The part ties a drone's rotor to its two bearings and passes the propeller's lift down to the lower one. Drive torque takes another path.

Heights are from the lower face of the lower bearing, upward.
- Bearings of 25 mm bore at 0 to 12 and 35 to 47, with a spacer between.
- Aluminium rotor cover at 47 to 60, bored 26 mm; its underside rests on the upper inner ring. It must stay fixed and true on this part.
- Propeller hub above 60, with a centring recess 30 mm in diameter and 3.5 deep.
- A retainer closes the stack at 0. Its M8 screw reaches 14 mm up and must draw everything tight, with about 9.4 kN.
- Lift: 740 N upward from the cover.

Make 800 a year. Every gram flies.

Everything here depends on three diameters running true to each other, so the shaft is turned from 42CrMo4, hardened, and ground on journal, seat and head in one holding. It is blackened against rust.

The journal is 24.99 mm, a close slip fit in the bearings. Above it the seat is 26.06 mm, a 0.06 mm press in the cover. Since the seat is larger, the journal passes through the cover unmarked. A head of 29.95 mm, 3 mm high, takes the lift from the cover's top and centres the hub.

The lower end stops 0.8 mm above the bearing's face, so the retainer clamps the rings and never the shaft.

A 20 mm bore from the top saves about 114 g. It leaves a solid end for the M8 thread. The journal's wall has 176 mm2, where 9.4 kN makes 53 MPa.

The model, in CadQuery:

```python
"""Shaft. Here z = 0 is its lower end, 0.8 above the lower bearing's lower face; TUBE_Z, FOOT_Z, RING_Z, COVER_Z and SHAFT_Z are heights in the whole drone unit."""

from math import radians, tan
import cadquery as cq

TUBE_Z = 45
DECK_Z = 42
FOOT_Z = TUBE_Z + DECK_Z
COLUMN_H = 55
BEARING_ID = 25
LOWER_BEARING = 8
RING_Z = 102
RING_H = 35
COVER_Z = RING_Z + RING_H
BOSS_TOP = 18
NOSE_Z = FOOT_Z + COLUMN_H - COVER_Z
SHAFT_Z = FOOT_Z + LOWER_BEARING + 0.8  # short of the bearing's face, so the retainer draws the stack tight
SHAFT_SEAT_D, SHAFT_PRESS, JOURNAL_PLAY = 26, 0.06, 0.01
SHAFT_HEAD_D, SHAFT_HEAD_H, SHAFT_HEAD_PLAY = 30, 3, 0.05
SHAFT_BORE, SHAFT_PLUG = 20, 16
SHAFT_NECK = COVER_Z + BOSS_TOP - SHAFT_Z
SHAFT_STEP = COVER_Z + NOSE_Z + 0.5 - SHAFT_Z


def shaft_outline(stock=0.0):
    """From the lower end up, with grinding stock on the three diameters that fit."""
    journal = (BEARING_ID - JOURNAL_PLAY) / 2 + stock
    seat = (SHAFT_SEAT_D + SHAFT_PRESS) / 2 + stock
    head = (SHAFT_HEAD_D - SHAFT_HEAD_PLAY) / 2 + stock
    top = SHAFT_NECK + SHAFT_HEAD_H
    return [(journal - 0.6 - stock, 0), (journal, 0.6 + stock), (journal, SHAFT_STEP), (seat, SHAFT_STEP + 1), (seat, SHAFT_NECK), (head, SHAFT_NECK),
            (head, top - 0.5 - stock), (head - 0.5 - stock, top)]


shaft = (
    cq.Workplane("XZ")
    .polyline([
        *shaft_outline(),
        (SHAFT_BORE / 2, SHAFT_NECK + SHAFT_HEAD_H),
        (SHAFT_BORE / 2, SHAFT_PLUG),
        (4, SHAFT_PLUG - 6 * tan(radians(20))),
        (4, 0),
    ])
    .close()
    .revolve(360, (0, 0, 0), (0, 1, 0))
)

result = shaft
```
